Half of a gearbox that moves a toy pony's legs and wings. Datum: the crank's axis on the joint plane; x forward, z up, y outward. Inside, a clutch disc turns out to y = 5.5; outside, a crank disc turns from y = 7.3 and a lever swings from y = 9.1. The crank's journal is 4.8 mm. A worm wheel runs on a fixed 2 mm pin at (11.7, 4), which this half must hold and which ends at y = 7.8. Lever spigots of 7.4 mm pivot at (±19, -6). The motor, 20 mm across with flats 15 mm apart, lies at 65 degrees through (19.4, 0.4). The body's 2.4 mm pegs stand at (-12, 12.5) and (11.5, 14). A wing holder 6 mm wide rocks on a 2 mm pin along x at y = 10, z = 16. Its finger, 3 mm wide, reaches in to a yoke at x = 0, whose head is 5.9 mm wide, reaches out to y = 5.5 and slides 1.5 mm up and down through the box's top. Two 2.3 mm screws at (-14.3, 4) and (25.8, 0.5) pass through this half into the other. A clutch limits the crank to 30 mN m. 100,000 are made a year.

Between clutch disc and crank disc there is 1.8 mm, and this wall must stand in it: I put it from 5.7 to 7 mm, which leaves 0.2 and 0.3 mm to run. PA6 is stiff and tough at 1.3 mm and serves as the bearing for the slow crank journal, in a 4.95 mm bore. At the crank's pin radius of a few millimetres the loads are only some newtons.

The worm wheel's pin needs more than 1.3 mm of grip. A boss runs inward to 4.7 mm and outward to 8.8 mm, just short of the lever, and holds the pin over 3.1 mm in a blind 1.95 mm hole.

The motor is wider than the box, so its can shows through an opening in the wall, and a cradle locates its nose. Two ears, 2 mm thick, carry the wing's pin. A sill below the wing's slot stops a wing that is pushed in. All this draws sideways, except the pin's hole through the ears, which runs across the draw and needs a slide.

The part in CadQuery (millimetres):

```python
"""Leg gearbox right. Drawn in the toy's own coordinates: the crank's axis is at x = 128.5, z = 48.5 and the joint plane at y = 0.
It is built toward +y and mirrored at the end, so that outward is -y on the finished part."""

from math import copysign, cos, radians, sin, tan
import cadquery as cq

THIN = 1.3
DRAFT = 1
RIB_DRAFT = 0.6
BOSS = 4.6
CLEAR = 2.5
PIN_DRAFT = 0.7
PEG = 2.4
PLAY = 0.22
GRIP = 0.05
LEAD_IN = 0.3
RUN, MESH = 0.15, 0.12                                  # play on a gear's bearing; spur gears stand MESH closer, as their teeth push that play apart
MODULE = 0.5
PINION_TEETH = 10
PIN = 2
PIN_BORE = PIN + RUN
CAN_FLATS = 15
CAN_L = 25
NOSE_D = 6
TAIL_D = 10
TERMINAL_AT = (3, 23)
FORE = (147.5, 42.5)
HIND = (109.5, 42.5)
LEVER_SPIGOT = 7.4
CRANK = (128.5, 48.5)
JOURNAL = 4.8
CRANK_TEETH, WORM_WHEEL_TEETH, WORM_D, WORM_RISE, WHEEL_ANGLE = 40, 24, 5, 65, 19
MOTOR_BACK = 7.5
WORM_PIN_Y = -7.8
BOX_IN, BOX_OUT, BOX_TOP = 5.7, 7, 67.1
BOX_SCREWS, BOX_POSTS = [(114.2, 52.5), (154.3, 49)], [(116.5, 61), (140, 62.5)]
WING_HINGE = (10, 64.5)
FINGER_STOP = 2.15
HOLDER_W = 6


def rod(a, b, d, draft=0.0):
    """A round post or hole from a to b, d across at a, narrowing toward b by its draft."""
    a, b = cq.Vector(*a), cq.Vector(*b)
    axis, long = b - a, (b - a).Length
    if draft:
        return cq.Workplane(obj=cq.Solid.makeCone(d / 2, d / 2 - long * tan(radians(draft)), long, a, axis))
    return cq.Workplane(obj=cq.Solid.makeCylinder(d / 2, long, a, axis))


def yrod(at, y0, y1, d, draft=0.0):
    return rod((at[0], y0, at[1]), (at[0], y1, at[1]), d, draft)


def oblong(u0, u1, v0, v1):
    return [(u0, v0), (u1, v0), (u1, v1), (u0, v1)]


def polar(at, r, angle):
    return (at[0] + r * cos(radians(angle)), at[1] + r * sin(radians(angle)))


def inset(corners, by):
    """The polygon with every side moved inward."""
    pts = [cq.Vector(p[0], p[1]) for p in corners]
    turn = copysign(1, sum(a.cross(b).z for a, b in zip(pts, pts[1:] + pts[:1])))
    out = []
    for k, (p, given) in enumerate(zip(pts, corners)):
        before, after = p - pts[k - 1], pts[(k + 1) % len(pts)] - p
        m, n = (cq.Vector(-w.y, w.x).normalized() * turn for w in (before, after))
        q = p + (m + n) * (by / (1 + m.dot(n)))
        bulges = before.cross(after).z * turn > 0
        out.append((q.x, q.y, *(max(r - by if bulges else r + by, 0.2) for r in given[2:])))
    return out


def outline(corners, y=0.0):
    """A closed wire at y through corners (x, z) or (x, z, radius)."""
    pts, arcs = [cq.Vector(p[0], p[1]) for p in corners], []
    for k, (p, given) in enumerate(zip(pts, corners)):
        a, b = (pts[k - 1] - p).normalized(), (pts[(k + 1) % len(pts)] - p).normalized()
        half, r = a.getAngle(b) / 2, sum(given[2:])
        arc = [p + a * (r / tan(half)), p + (a + b).normalized() * (r / sin(half) - r), p + b * (r / tan(half))] if r else [p]
        arcs.append([(q.x, q.y) for q in arc])
    wire = cq.Workplane("XZ", origin=(0, y, 0)).moveTo(*arcs[0][-1])
    for arc in arcs[1:] + arcs[:1]:
        wire = wire.lineTo(*arc[0])
        if len(arc) == 3:
            wire = wire.threePointArc(arc[1], arc[2])
    return wire.close()


def prism(corners, a, b, draft=0.0):
    """The outline carried from y = a to y = b, narrowing toward b by its draft."""
    first = outline(corners, a)
    if draft:
        last = outline(inset(corners, abs(b - a) * tan(radians(draft))), b)
        return cq.Workplane(obj=cq.Solid.makeLoft([first.val(), last.val()], True))
    return first.extrude(a - b)


def ybore(at, y0, y1, d, lead=LEAD_IN):
    """A hole from its mouth at y0, which has a lead-in, to y1."""
    return (
        cq.Workplane("XY", origin=(at[0], 0, at[1]))
        .polyline([(0, y0), (d / 2 + lead, y0), (d / 2, y0 + copysign(lead, y1 - y0)), (d / 2, y1), (0, y1)])
        .close()
        .revolve(360, (0, 0, 0), (0, 1, 0))
    )


def centres(wheel):
    """From a wheel's axis to its pinion's."""
    return MODULE * (wheel + PINION_TEETH) / 2 - MESH


WORM_WHEEL = polar(CRANK, centres(CRANK_TEETH), WHEEL_ANGLE)
WORM = polar(WORM_WHEEL, (MODULE * WORM_WHEEL_TEETH + WORM_D) / 2, WORM_RISE - 90)


def by_worm(u, v=0.0):
    """A point u along the worm's axis and v ahead of it."""
    return polar(polar(WORM, u, WORM_RISE), v, WORM_RISE - 90)


def box_outline():
    half, end = CAN_FLATS / 2 + 0.15 + THIN, MOTOR_BACK + CAN_L + 0.15 + THIN
    return [(104, 37, 5.4), (119, 36.1, 6), (151, 36.1, 6), (*by_worm(-1, half), 6), (*by_worm(end, half), 1.6), (*by_worm(end, -half), 1.6),
            (*by_worm(16, -half), 2), (113.5, BOX_TOP, 4), (104, 47, 4)]


def worm_rod(u0, u1, d):
    (xa, za), (xb, zb) = by_worm(u0), by_worm(u1)
    return rod((xa, 0, za), (xb, 0, zb), d)


def by_motor(u0, u1, half):
    return [by_worm(u0, -half), by_worm(u0, half), by_worm(u1, half), by_worm(u1, -half)]


def terminal_notch():
    """Room for the motor's solder tabs and their leads, in the wall under the horse's throat."""
    u = MOTOR_BACK + TERMINAL_AT[1]
    return prism([by_worm(u - 2.2, 5), by_worm(u - 2.2, 12), by_worm(u + 2.05, 12), by_worm(u + 2.05, 5)], -1, TERMINAL_AT[0] + 1.8, RIB_DRAFT)


def wing_pin_way(reach=8):
    (y, z), x = WING_HINGE, CRANK[0]
    return rod((x - 6, y, z), (x + reach, y, z), PIN_BORE)


x, (hinge_y, hinge_z) = CRANK[0], WING_HINGE

box = (
    prism(box_outline(), 0, BOX_OUT, RIB_DRAFT)
    .cut(prism(inset(box_outline(), THIN), 0, BOX_IN, RIB_DRAFT))
    .union(prism(by_motor(MOTOR_BACK - 1.3, MOTOR_BACK - 0.05, 4.4), BOX_IN + 0.5, 0, RIB_DRAFT))     # cradle for the motor's nose
)
for at in BOX_SCREWS:
    box = box.union(yrod(at, BOX_IN + 0.5, 0, BOSS + 0.15, RIB_DRAFT))
box = (
    box.union(yrod(WORM_WHEEL, BOX_IN + 0.5, 4.7, PIN + 2.4, DRAFT))
    .union(yrod(WORM_WHEEL, BOX_OUT - 0.5, 1 - WORM_PIN_Y, PIN + 2.4, DRAFT))
)
for s in (1, -1):                                # ears for the wing holder's pin
    u = x + s * (HOLDER_W / 2 + 1.2)
    box = box.union(prism(oblong(u - 1, u + 1, hinge_z - 2.6, hinge_z + 2.4), BOX_OUT - 0.5, hinge_y + 2.3, RIB_DRAFT))

box = (
    box.cut(wing_pin_way())
    .cut(prism(oblong(x - 3.15, x + 3.15, BOX_TOP - 3, BOX_TOP + 3), -1, BOX_IN, RIB_DRAFT))   # the yoke's head
    .cut(prism(oblong(x - 2, x + 2, hinge_z - FINGER_STOP, BOX_TOP + 3), 0, BOX_OUT + 1))      # its sill stops a wing that is pushed in
    .cut(prism(by_motor(MOTOR_BACK - 0.1, MOTOR_BACK + CAN_L + 0.1, CAN_FLATS / 2 + 0.1), 0, BOX_OUT + 1))
    .cut(worm_rod(MOTOR_BACK - 3, MOTOR_BACK, NOSE_D + 0.12))
    .cut(worm_rod(MOTOR_BACK + CAN_L, MOTOR_BACK + CAN_L + 4, TAIL_D + 0.12))
    .cut(terminal_notch())
    .cut(ybore(CRANK, BOX_OUT, 4, JOURNAL + RUN))
)
for at in BOX_POSTS:
    box = box.cut(yrod(at, 4, 8, PEG + PLAY))
for at in (FORE, HIND):
    box = box.cut(ybore(at, BOX_OUT, BOX_IN, LEVER_SPIGOT + PLAY))
box = box.cut(ybore(WORM_WHEEL, 4.7, -WORM_PIN_Y, PIN - GRIP))      # blind, so the pin is shut in
for at in BOX_SCREWS:
    box = box.cut(yrod(at, 0, BOX_OUT, CLEAR + 0.1, PIN_DRAFT))

result = box.mirror("XZ")
```
